Door for a control cabinet in a dusty welding hall. Seen from the front, with the datum at the door's centre:

- The frame is 534 × 1,490 mm outside, from x = −269 to 265, with an 18 mm rim. The door's face stands 23 mm in front of it. A foam strip 30 mm thick, stuck inside the door, must be squeezed to about 21 mm.
- Two hinges are welded to the right edge, 500 mm above and below centre.
- The latch is a 19 mm barrel with 16 mm flats, at (−239, 80).
- The main switch is at (−110, 330), with M5 screws 45 mm above and below; two cables of up to 30 mm pass behind it, at x = −145 and −75, the first with an 8 mm earth lead beside it.
- A cable clamp is at (205, 190), with M5 screws 25 mm above and below.
- An M8 earth stud is at (190, −520).

Twelve a year.

Tightness depends on the foam being squeezed evenly, so the door needs a hard stop at the right depth. Its two long edges are folded back 23 mm and land on the frame's rim. With 2 mm sheet, that leaves 21 mm for the foam, whatever force is used on the latch.

The same folds stiffen the door over its height and give the hinges an edge to be welded to. The top and bottom stay unfolded, which saves corner welds; the foam closes them. But it also pushes them out, as it does the ends of the latch side, which lie up to 820 mm from the only latch. A foam that presses with 40 N per metre of strip moves them by 2 to 3 mm; one with 160 N per metre takes away over half of the 9 mm squeeze. So the foam must be a soft one, with at most 40 N per metre when squeezed to 21 mm.

DC01 sheet folds cleanly at a 2 mm inside radius. The door measures 530 × 1,480 mm, so the frame shows 4 mm on the latch side and 5 mm at top and bottom, and is flush at the hinges.

All openings are cut in the flat: two of 50 mm for the cables, 5.5 mm holes for M5, one of 9 mm for the earth stud. The latch hole has flats with 0.2 mm of play, so the barrel can't turn.

The mains cables move with the door and would chafe on the bare edge of the sheet, so both cable holes are lined with rubber edging up to 3 mm thick before the cables go in. A cable and the earth lead together take 38 mm: a 40 mm hole would leave no room for the edging, while one of 50 mm leaves 44 mm inside it. The switch's 150 × 70 mm housing still covers both holes.

CAD program (CadQuery, mm):

```python
"""Cabinet door."""

import cadquery as cq

SIDES = (-1, 1)


def spaced(pitch, count, middle=0.0):
    return [middle + pitch * (k - (count - 1) / 2) for k in range(count)]


CLEAR = {3: 3.4, 4: 4.5, 5: 5.5, 6: 6.6, 8: 9, 10: 11, 12: 13.5, 16: 17.5, 20: 22, 24: 26}
CABINET = (860, 550, 1490)
CABINET_SHEET = 2
DOOR_WIDE = 530
LIP = 25
SWITCH_BOX = (150, 70, 50)  # wide, high, deep
SWITCH_AT = (-110, 330)
SWITCH_PORTS = spaced(70, 2)
DOOR_CLAMP = (44, 30, 125)  # wide, high, deep
DOOR_CLAMP_AT = (205, 190)
DOOR_EARTH = (190, -520)
LOCK = (19, 25)
LOCK_FLATS = 16
LOCK_AT = (-239, 80)


def bend_radius(thick):
    return thick if thick < 6 else 1.5 * thick


def tray(wide, high, long, thick):
    """A folded U along z that stands on y = 0, by its outer sizes."""
    inner = bend_radius(thick)
    hollow = (
        cq.Workplane("XY", origin=(0, thick, 0))
        .box(wide - 2 * thick, high, long, centered=(True, False, True))
        .edges("|Z and <Y")
        .fillet(inner)
    )
    return (
        cq.Workplane("XY")
        .box(wide, high, long, centered=(True, False, True))
        .edges("|Z and <Y")
        .fillet(inner + thick)
        .cut(hollow)
    )


def ears(device, *spots):
    """The two screws of each device, above and below it."""
    return [(x, y + s * (device[1] / 2 + 10)) for x, y in spots for s in SIDES]


def lock_section(play=0.0):
    return (
        cq.Sketch()
        .circle((LOCK[0] + play) / 2)
        .rect(2 * LOCK[0], LOCK_FLATS + play, mode="i")
    )


ports = [(SWITCH_AT[0] + x, SWITCH_AT[1]) for x in SWITCH_PORTS]  # lined with rubber edging, up to 3 thick

result = (
    tray(DOOR_WIDE, LIP - 2, CABINET[2] - 10, CABINET_SHEET)
    .copyWorkplane(cq.Workplane("XZ"))
    .pushPoints(ears(SWITCH_BOX, SWITCH_AT) + ears(DOOR_CLAMP, DOOR_CLAMP_AT))
    .circle(CLEAR[5] / 2)
    .cutBlind(-CABINET_SHEET)
    .copyWorkplane(cq.Workplane("XZ"))
    .pushPoints(ports)
    .circle(50 / 2)
    .cutBlind(-CABINET_SHEET)
    .copyWorkplane(cq.Workplane("XZ"))
    .pushPoints([DOOR_EARTH])
    .circle(CLEAR[8] / 2)
    .cutBlind(-CABINET_SHEET)
    .copyWorkplane(cq.Workplane("XZ"))
    .pushPoints([LOCK_AT])
    .placeSketch(lock_section(0.2))
    .cutBlind(-CABINET_SHEET)
)
```
